- Hangs an air controller in its cradle on the outer side of a robot's column.
- Datum: column's front face; top of the robot's base (back / up, mm).
- Column: 100 deep, 40 wide, its inner edges rounded to a radius of 2. Its inner face has M4 threads at 10 and 90 back, 16 and 83 up. The outer face must stay free.
- Cradle: its flat side lies in the plane of the column's outer face, from 9.5 to 89 up, with M3 nuts at −14 and 114 back, 25 and 73 up.
- Screws must be reachable from the column's inner side.
- Load: 3 kg, centred 43 outside the column, and a hand pulling outward with 50 N at 237 up.
- Workshop air, some glue.
- One per machine; 400 a year.

The threads are on one side of the column and the cradle on the other, so a strip of sheet goes round. Four bends form a U against the inner face, with a wing at each end in the plane of the outer face.

The hand's pull decides the thickness. With the weight it puts about 100 N on each upper wing screw, 12 from the bend. Spread over 40 mm of height, 1.5 mm steel sees about 80 MPa, below the yield of DC01.

The legs stand 101 apart, which leaves 0.5 on each side of the column for bending errors and the powder coat. The wings reach 24 past the column, enough for a screw head and its key from the inner side. At 79.5 high the band matches the cradle's wall. It is laser-cut with all its holes, then bent.

The part in CadQuery (millimetres):

```python
"""Column band, in the robot's coordinates: the column's front face is at y = 430, its outer face at x = -300, the top of the base at z = 135."""

import cadquery as cq

CLEAR = {3: 3.4, 4: 4.5, 5: 5.5, 6: 6.6, 8: 9.0}
BASE_X = 260
COLUMN_W = 40
COLUMN_Y = 430
COLUMN_REAR = 530
COLUMN_X = BASE_X + COLUMN_W
BOX_T = 1.5
CRADLE_H = 78
BOX_Z = 146
BAND_WING = 24
BAND_PLAY = 0.5  # between the column and each leg of the band, before coating
BAND_Z = (BOX_Z - BOX_T, BOX_Z + CRADLE_H)
BAND_HOLES = [(y, z) for y in (440, 520) for z in (151, 218)]
WING_HOLES = [(y, z) for y in (COLUMN_Y - 14, COLUMN_REAR + 14) for z in (160, 208)]


def drill(body, points, x, d, depth):
    """Holes along x, from x to x + depth, at these (y, z) points."""
    holes = cq.Workplane("YZ", origin=(x, 0, 0)).pushPoints(points).circle(d / 2).extrude(depth)
    return body.cut(holes)


out, inner, front, rear = -COLUMN_X, -BASE_X, COLUMN_Y - BAND_PLAY, COLUMN_REAR + BAND_PLAY

# Each side of the sheet, from the rear wing to the front wing
near = [
    (out, COLUMN_REAR + BAND_WING),
    (out, rear),
    (inner, rear),
    (inner, front),
    (out, front),
    (out, COLUMN_Y - BAND_WING),
]
far = [
    (out + BOX_T, COLUMN_REAR + BAND_WING),
    (out + BOX_T, rear + BOX_T),
    (inner + BOX_T, rear + BOX_T),
    (inner + BOX_T, front - BOX_T),
    (out + BOX_T, front - BOX_T),
    (out + BOX_T, COLUMN_Y - BAND_WING),
]
band = (
    cq.Workplane("XY", origin=(0, 0, BAND_Z[0]))
    .polyline(near + far[::-1])
    .close()
    .extrude(BAND_Z[1] - BAND_Z[0])
)

# Bends: BOX_T inside, twice that outside
bends = [
    (BOX_T, [near[2], near[3], far[1], far[4]]),
    (2 * BOX_T, [near[1], near[4], far[2], far[3]]),
]
for radius, corners in bends:
    for x, y in corners:
        middle = (x, y, sum(BAND_Z) / 2)
        band = band.edges(cq.selectors.NearestToPointSelector(middle)).fillet(radius)

band = drill(band, BAND_HOLES, inner, CLEAR[4], BOX_T)
band = drill(band, WING_HOLES, out, CLEAR[3], BOX_T)

result = band
```
